- The shaft and knob of a captive quarter-turn latch on a fan tray; it turns a pawl behind the panel.
- Datum: the pawl's rear face, lengths counted forward.
- Pawl 0 to 2, with a 4.1 hole that has flats 3.3 apart; spacer to 7; panel to 8.2; floor of a plastic foot to 11.7, with 4.3 holes.
- The foot's pocket, 6.2 across at its floor and 6.6 at its mouth, runs on to 31.7, where the foot ends.
- A spring in the pocket, 5.8 outside and 4.4 inside, is to be held 9 mm long and pushes forward with 11 N.
- Behind the pawl: a washer 7 across and 0.5 thick and an M3 lock nut 4 high, which must not clamp the pawl.
- The pawl is pushed back with 100 N, 7.5 from the axis.
- Turned by fingers, with a screwdriver as reserve; its position must be visible.
- 6,000 a year.

All but the flats and the slot is round about one axis, so it is turned from free-cutting steel bar and plated black.

The shaft is 4 mm and passes the spring and the holes. At the pawl's rear face it steps down to an M3 tail, 6 long. Washer and nut seat on that step, so they hold the stack without clamping the pawl. The thread relief, 2.3 across, is the weakest section: 100 N at the washer's rim bends it with about 290 MPa, so it is to be tested.

Two flats, 3.2 apart, drive the pawl.

A 6 mm neck begins at 20.7 and holds the spring at its 9 mm. It also guides the stud in the pocket. The knob is 8.5 across and 9.5 long and starts 0.5 beyond the foot, so a hard pull on the latch brings it to rest there. A 1.5 mm slot in its end takes a screwdriver and lies in line with the pawl, so it shows whether the latch is shut.

The model, in FreeCAD:

```python
"""Latch stud, z forward from the end of its tail; the pawl's rear face lies at z = 6. The nut and its washer seat on the stud's own shoulder, so that they clamp neither pawl nor spacer."""

import FreeCAD as App
import Part
from FreeCAD import Vector

T = 1.2
M3 = 3
M4 = 4
FOOT_L = 23.5
KNOB_D = 8.5
KNOB_L = 9.5
KNOB_GAP = 0.5
KNOB_CONE = 1.2
KNOB_EDGE = 0.8
KNOB_SLOT = 1.5  # in line with the pawl, so that it shows whether the latch is shut
FOOT_FLOOR = 3.5
NECK_D = 6
STUD_AF = 3.2
STUD_TAIL = 6
SPRING_L = 9
SPACER_L = 5
PAWL_T = 2
STUD_FLATS = STUD_TAIL + PAWL_T + 0.5
STUD_NECK_Z = STUD_TAIL + PAWL_T + SPACER_L + T + FOOT_FLOOR + SPRING_L
STUD_KNOB_Z = STUD_TAIL + PAWL_T + SPACER_L + T + FOOT_L + KNOB_GAP
RELIEF_D = 2.3
RELIEF_W = 1.2

end = STUD_KNOB_Z + KNOB_L
profile = [
    (0, 0), (M3 / 2 - 0.4, 0), (M3 / 2, 0.4), (M3 / 2, STUD_TAIL), (M4 / 2, STUD_TAIL), (M4 / 2, STUD_NECK_Z), (NECK_D / 2, STUD_NECK_Z), (NECK_D / 2, STUD_KNOB_Z),
    (KNOB_D / 2 - KNOB_CONE / 2, STUD_KNOB_Z), (KNOB_D / 2, STUD_KNOB_Z + KNOB_CONE), (KNOB_D / 2, end - KNOB_EDGE), (KNOB_D / 2 - KNOB_EDGE, end), (0, end), (0, 0),
]
wire = Part.makePolygon([Vector(x, 0, z) for x, z in profile])
stud = Part.Face(wire).revolve(Vector(0, 0, 0), Vector(0, 0, 1), 360)

# thread relief
relief_base = Vector(0, 0, STUD_TAIL - RELIEF_W)
relief = Part.makeCylinder(M4 / 2, RELIEF_W, relief_base).cut(
    Part.makeCylinder(RELIEF_D / 2, RELIEF_W, relief_base)
)
stud = stud.cut(relief)

# two flats drive the pawl
for y in (-STUD_AF / 2 - M4, STUD_AF / 2):
    stud = stud.cut(Part.makeBox(M4, M4, STUD_FLATS, Vector(-M4 / 2, y, 0)))

slot = Part.makeBox(2 * KNOB_D, KNOB_SLOT, KNOB_SLOT, Vector(-KNOB_D, -KNOB_SLOT / 2, end - KNOB_SLOT))
stud = stud.cut(slot)

result = stud.removeSplitter()
Part.show(result)
```
